Please design the lower housing of a rover's turning camera turret. It hides the tilt drive, which stays within 75 mm of the vertical axis, and carries a domed cap.

It stands on a turntable with four M4 threads on a 224 mm circle, at 45° to straight ahead. The tilt axis is 135 mm above the turntable, and the cap's rim rests at that height. The cap is 252 mm across. Its skirt, 245.4 mm across, reaches 14 mm down inside. It is held by three 2.9 mm screws, 7 mm below the rim: one at the back and one 60° to each side of it.

The camera's neck, 36 mm wide and 30 mm high, leaves at the front and tilts 15° down. At that angle the camera box comes within 130 mm of the vertical axis. Rain and spray get in through the neck's opening. One a year.

The camera box leaves little choice outside: nothing may reach 130 mm from the axis. At 252 mm across the drum matches the cap and keeps nearly 4 mm clear. A 3 mm wall gives a 246 mm bore, so the skirt drops in with 0.3 mm all round.

The front slot is 40 mm wide, 2 mm over the neck on each side. At 15° down the neck's lower edge leaves the wall 126 tan 15° + 15 / cos 15° = 49 mm below the tilt axis, so I cut the slot 54 mm deep. It is open at the top, because the level neck stands half above the rim.

Four feet inside, 25 mm across and 4 mm thick, take the M4 screws. Since water will get in, four scuppers, 12 mm wide and 3 mm high, let it out onto the turntable.

A single drum with feet inside is quickest printed in PA12 powder.

The part in FreeCAD (millimetres):

```python
"""Drum. The lower part of the dome. The origin is on the tilt axis, in the middle of the drum's top; the front is at -y.

TILT_Z and TABLE_Z are heights above the rover's deck.
"""

import math

import FreeCAD as App
import Part
from FreeCAD import Vector

SHELL = 3
DOME_D, TILT_Z, DOME_SLOT, DOME_SLOT_DROP = 252, 244, 40, 54
TABLE_T = 5
TABLE_Z = 104
TABLE_TOP = TABLE_Z + TABLE_T
DRUM_PCD, CAP_SCREWS, CAP_SCREW_DROP = 224, (30, 90, 150), 7
CLEAR = {2.9: 3.4, 3: 3.4, 4: 4.5, 4.2: 4.8, 5: 5.5, 6: 6.6, 8: 9, 10: 11}


def polar(r, angle, z=0):
    return Vector(r * math.cos(math.radians(angle)), r * math.sin(math.radians(angle)), z)


def ring_of(count, pcd, z, start=45):
    return [polar(pcd / 2, start + 360 * k / count, z) for k in range(count)]


CHEEK_H = TILT_Z - TABLE_TOP
CAP_SEAT = DOME_D / 2 - 0.6

base = Vector(0, 0, -CHEEK_H)
drum = Part.makeCylinder(DOME_D / 2, CHEEK_H, base)
drum = drum.makeChamfer(0.6, [e for e in drum.Edges if e.CenterOfMass.z > -0.01])
drum = drum.cut(Part.makeCylinder(DOME_D / 2 - SHELL, CHEEK_H + 1, base - Vector(0, 0, 0.5)))

points = ring_of(4, DRUM_PCD, -CHEEK_H)
drum = drum.fuse([Part.makeCylinder(25 / 2, 4, p) for p in points]).removeSplitter()
cuts = [Part.makeCylinder(CLEAR[4] / 2, 4, p) for p in points]

# scuppers
cuts.append(Part.makeBox(2 * DOME_D, 12, 6, Vector(-DOME_D, -6, -CHEEK_H - 3)))
cuts.append(Part.makeBox(12, 2 * DOME_D, 6, Vector(-6, -DOME_D, -CHEEK_H - 3)))

slot = Part.makeBox(DOME_SLOT, DOME_D, 2 * DOME_SLOT_DROP, Vector(-DOME_SLOT / 2, -DOME_D, -DOME_SLOT_DROP))
cuts.append(slot.makeFillet(4, [e for e in slot.Edges if abs(e.Length - DOME_D) < 0.01]))

for angle in CAP_SCREWS:
    outward = polar(1, angle)
    cuts.append(Part.makeCylinder(CLEAR[2.9] / 2, 2 * SHELL, polar(DOME_D / 2 - 2 * SHELL, angle, -CAP_SCREW_DROP), outward))
    cuts.append(Part.makeCylinder(6.5 / 2, SHELL, polar(CAP_SEAT, angle, -CAP_SCREW_DROP), outward))

for tool in cuts:
    drum = drum.cut(tool)

result = drum.removeSplitter()
Part.show(result)
```
